A quadcopter motor's outer rotor needs an end piece that ties its steel ring to the shaft. It spins at 65,000 rpm and passes 5.3 mN m. All heights are above the motor's mounting face.

The ring is 14 mm outside with a 13 mm bore, and its top edge is at 6.1. Twelve magnets, 2.2 mm wide, are glued inside it with their tops at 5.5, and they need even spacing. The shaft is 1.49 mm, with a 1.6 mm knurl from 6.6 to 7.8. A thrust washer ends at 6.6. The fixed stator is 11 mm across, and its coils reach 6.1. A 9.4 mm propeller hub rests on top at 8.2; some propellers also use two M2 screws 5 mm apart. The coils need cooling air. 40,000 a year.

Balance at 65,000 rpm depends on the ring running true to the shaft. The spigot, recess and shaft hole are therefore turned in one chucking, from 6061-T6 to keep the rotor light.

The spigot is 12.98 mm, which centres the 13 mm ring within 0.01 mm a side, and a shoulder at 6.1 sets its height. Twelve slots, 2.26 mm wide, are milled up into the spigot to 5.5. The teeth left between them space the magnets, and the slot ends set their height, so no separate jig is needed.

The recess is 11.5 mm wide and its roof is at 6.6, which clears the stator by 0.25 mm a side and the coils by 0.5 mm. Four spokes, 1.7 mm wide, leave windows for air. The crown is flat at 8.2 under the propeller hub and carries two M2 threads 5 mm apart. The 1.5 mm shaft hole takes the knurl as a press fit.

CAD program (build123d, mm):

```python
"""Bell cap."""

from build123d import *

TOP = (Align.CENTER, Align.CENTER, Align.MAX)
TUBE_TOP = 5.5
BEARING_FLANGE_T = 0.6
BELL_D = 14
BELL_BORE = 13
BELL_TOP = 6.1
POLES = 12
MAGNET_W = 2.2
MAGNET_TOP = 5.5
COMB_PLAY, SPIGOT_PLAY = 0.06, 0.02  # the cap's spigot centres the ring, and its teeth space the magnets
WASHER_T = 0.5
CAP_UNDER = TUBE_TOP + BEARING_FLANGE_T + WASHER_T
CAP_SPIGOT_Z, CAP_RECESS_D, CAP_RIM_Z, CAP_EDGE_Z, CAP_TOP, CAP_FLAT_D = 4.8, 11.5, 7.1, 7.5, 8.2, 8.4
SPOKES, SPOKE_W, CAP_HUB_D, CAP_WINDOW_D, CAP_CORNER_R = 4, 1.7, 8, 11.2, 0.55
PROP_SCREW_PITCH = 5  # two M2 propeller screws, left out for a push fit
SHAFT_D = 1.5


def face_of(points, plane=Plane.XY, radius=0):
    """A polygon on a plane, its corners rounded."""
    with BuildSketch() as sketch:
        with BuildLine():
            Polyline(*points, close=True)
        make_face()
        if radius:
            fillet(sketch.vertices(), radius)
    face = sketch.sketch.face()
    return plane * (face if face.normal_at().Z > 0 else -face)


def level(z):
    return Plane.XY.offset(z)


def cap_window():
    """The opening between two spokes."""
    with BuildSketch() as sketch:
        Circle(CAP_WINDOW_D / 2)
        Circle(CAP_HUB_D / 2, mode=Mode.SUBTRACT)
        with Locations((SPOKE_W / 2, SPOKE_W / 2)):
            Rectangle(BELL_D, BELL_D, align=Align.MIN, mode=Mode.INTERSECT)
        fillet(sketch.vertices(), CAP_CORNER_R)
    return sketch.sketch.face()


def cap_relief():
    """Where the rim is lowered between two spokes."""
    with BuildSketch() as sketch:
        with Locations((SPOKE_W / 2, SPOKE_W / 2)):
            Rectangle(BELL_D, BELL_D, align=Align.MIN)
        Circle((CAP_HUB_D + CAP_WINDOW_D) / 4, mode=Mode.SUBTRACT)
    return sketch.sketch.face()


bore, spigot = SHAFT_D / 2, (BELL_BORE - SPIGOT_PLAY) / 2
section = [(bore, CAP_UNDER + 0.15), (bore + 0.15, CAP_UNDER), (CAP_RECESS_D / 2, CAP_UNDER), (CAP_RECESS_D / 2, CAP_SPIGOT_Z), (spigot - 0.1, CAP_SPIGOT_Z), (spigot, CAP_SPIGOT_Z + 0.1),
           (spigot, BELL_TOP), (BELL_D / 2, BELL_TOP), (BELL_D / 2, CAP_EDGE_Z), (CAP_FLAT_D / 2, CAP_TOP), (bore, CAP_TOP)]
with BuildPart() as part:
    revolve(face_of(section, Plane.XZ), Axis.Z)
    with BuildSketch(level(CAP_RIM_Z)):
        with PolarLocations(0, SPOKES):
            add(cap_relief())
    extrude(amount=2, mode=Mode.SUBTRACT)
    with BuildSketch(level(CAP_SPIGOT_Z)):
        with PolarLocations(0, SPOKES):
            add(cap_window())
    extrude(amount=CAP_TOP - CAP_SPIGOT_Z, mode=Mode.SUBTRACT)
    with BuildSketch(level(CAP_SPIGOT_Z)):
        with PolarLocations(spigot, POLES):
            Rectangle(2, MAGNET_W + COMB_PLAY)
    extrude(amount=MAGNET_TOP - CAP_SPIGOT_Z, mode=Mode.SUBTRACT)
    with Locations((0, 0, CAP_TOP)), GridLocations(PROP_SCREW_PITCH, 0, 2, 1):
        Cylinder(1, 2, align=TOP, mode=Mode.SUBTRACT)  # M2

result = part.part
```
